A large opening in the side of a robot's elbow gives access to motors and cables, and this lid closes it against foundry splash and dust. The housing's flat face, seen from outside and measured from the joint's axis, has corners at (-126, 54), (-98, -70), (-48, -109), (40, -111), (180, -90), (180, 46), (108, 93) and (-18, 113) mm with 8 mm radii, and is 12 mm wide under a gasket. M5 threads stand 6 mm inside the outline, spread evenly as 2, 1, 1, 2, 2, 1, 2 and 2 along the sides in that order; the lid is often removed, gets knocked, and is needed 200 times a year.

The lid spans 306 by 224 mm and has to stay flat on its gasket after knocks. I make it a sand casting in A356, 12 mm deep, with only the joint face and the screw places machined.

The edge stands 6 mm high. Above it a bevel of about 45° takes off the sharp corner that would catch blows, and the mould parts where the bevel begins.

Inside, a 6 mm deep hollow leaves a 6 mm wall and saves metal. It starts 16 mm from the outline, so the lid's joint face covers the housing's full 12 mm land. Its sides slope at 30° to leave the sand easily.

Thirteen 5.5 mm holes match the threads. Their 12 mm seats are sunk 4 mm and open onto the bevel; they give the heads a flat face with 8 mm of metal under it.

The part in FreeCAD (millimetres):

```python
"""Side lid."""

import math
import FreeCAD as App
import Part
from FreeCAD import Vector

Z = Vector(0, 0, 1)


def inset(outline, by):
    """An anticlockwise outline with every side moved inward."""
    corners = []
    for a, b, c in zip(outline[-1:] + outline[:-1], outline, outline[1:] + outline[:1]):
        m, n = (Z.cross(Vector(*q) - Vector(*p)).normalize() for p, q in ((a, b), (b, c)))
        corner = Vector(*b) + (m + n) * (by / (1 + m.dot(n)))
        corners.append((corner.x, corner.y))
    return corners


def along(outline, counts):
    """Screw places on an outline: so many evenly spread on each side."""
    return [(a[0] + (b[0] - a[0]) * (k + 0.5) / n, a[1] + (b[1] - a[1]) * (k + 0.5) / n)
            for a, b, n in zip(outline, outline[1:] + outline[:1], counts) for k in range(n)]


CLEAR = {3: 3.4, 4: 4.5, 5: 5.5, 6: 6.6, 8: 9, 10: 11, 12: 13.5, 20: 24}
ELBOW_WALL = 12
ELBOW_CORNER = 8
SIDE_OUTLINE = [(-126, 54), (-98, -70), (-48, -109), (40, -111), (180, -90), (180, 46), (108, 93), (-18, 113)]
LID_EDGE, LID_BEVEL, LID_SEAT = 6, 6, 8  # the cast lids: height of the edge and the hollow inside it, of the bevel above it, and of the screws' seats
THICKNESS = LID_EDGE + LID_BEVEL
SCREWS = along(inset(SIDE_OUTLINE, ELBOW_WALL / 2), (2, 1, 1, 2, 2, 1, 2, 2))


def corner_normals(outline):
    """Each corner with the outward normals of the sides before and after it."""
    points = [Vector(*p) for p in outline]
    normals = [(b - a).cross(Z).normalize() for a, b in zip(points, points[1:] + points[:1])]
    return list(zip(points, normals[-1:] + normals[:-1], normals))


def outline_wire(outline, corner, level):
    """An outline with round corners, at a height."""
    arcs = []
    for centre, m, n in corner_normals(inset(outline, corner)):
        centre = centre + Z * level
        middle = (m + n).normalize()
        arcs.append((centre + m * corner, centre + middle * corner, centre + n * corner))
    edges = []
    for arc, following in zip(arcs, arcs[1:] + arcs[:1]):
        edges.append(Part.Arc(*arc).toShape())
        edges.append(Part.LineSegment(arc[2], following[0]).toShape())
    return Part.Wire(edges)


def drafted(outline, height, corner, angle, radius):
    """An outline with round corners and sides that lean in, rounded along its top edge."""
    lean = math.radians(angle)
    # centre of the top rounding, measured outward from the centre of the corner
    u = corner - height * math.tan(lean) - radius * math.tan((math.pi / 2 - lean) / 2)
    v = height - radius
    middle = (lean + math.pi / 2) / 2

    def section(at, out):
        def point(x, z):
            return at + out * x + Z * z

        foot, rim = point(0, 0), point(corner, 0)
        start = point(u + radius * math.cos(lean), v + radius * math.sin(lean))
        bulge = point(u + radius * math.cos(middle), v + radius * math.sin(middle))
        end, top = point(u, height), point(0, height)
        return Part.Face(Part.Wire([
            Part.LineSegment(foot, rim).toShape(),
            Part.LineSegment(rim, start).toShape(),
            Part.Arc(start, bulge, end).toShape(),
            Part.LineSegment(end, top).toShape(),
            Part.LineSegment(top, foot).toShape(),
        ]))

    # a core through the centres of the corners, with a strip along each side and a sector at each corner
    corners = corner_normals(inset(outline, corner))
    points = [p for p, m, n in corners]
    core = Part.Face(Part.makePolygon(points + points[:1])).extrude(Z * height)
    pieces = []
    for (p, m, n), following in zip(corners, points[1:] + points[:1]):
        pieces.append(section(p, m).revolve(p, Z, math.degrees(m.getAngle(n))))
        pieces.append(section(p, n).extrude(following - p))
    return core.multiFuse(pieces).removeSplitter()


def lid_casting(outline):
    """A cast lid, bevelled all round and hollow inside. The mould parts where the bevel begins."""
    hollow = drafted(inset(outline, ELBOW_WALL + 4), LID_EDGE, ELBOW_CORNER, 30, 3)
    sections = [outline_wire(inset(outline, by), ELBOW_CORNER, level)
                for level, by in ((0, 0), (LID_EDGE, -0.3), (THICKNESS, LID_BEVEL))]
    return Part.makeLoft(sections, True, True).cut(hollow)


casting = lid_casting(SIDE_OUTLINE)

# screw seats and screw holes
seats = [Part.makeCylinder(12 / 2, THICKNESS - LID_SEAT, Vector(x, y, LID_SEAT)) for x, y in SCREWS]
holes = [Part.makeCylinder(CLEAR[5] / 2, THICKNESS, Vector(x, y, 0)) for x, y in SCREWS]

result = casting.cut(seats).cut(holes)
Part.show(result)
```
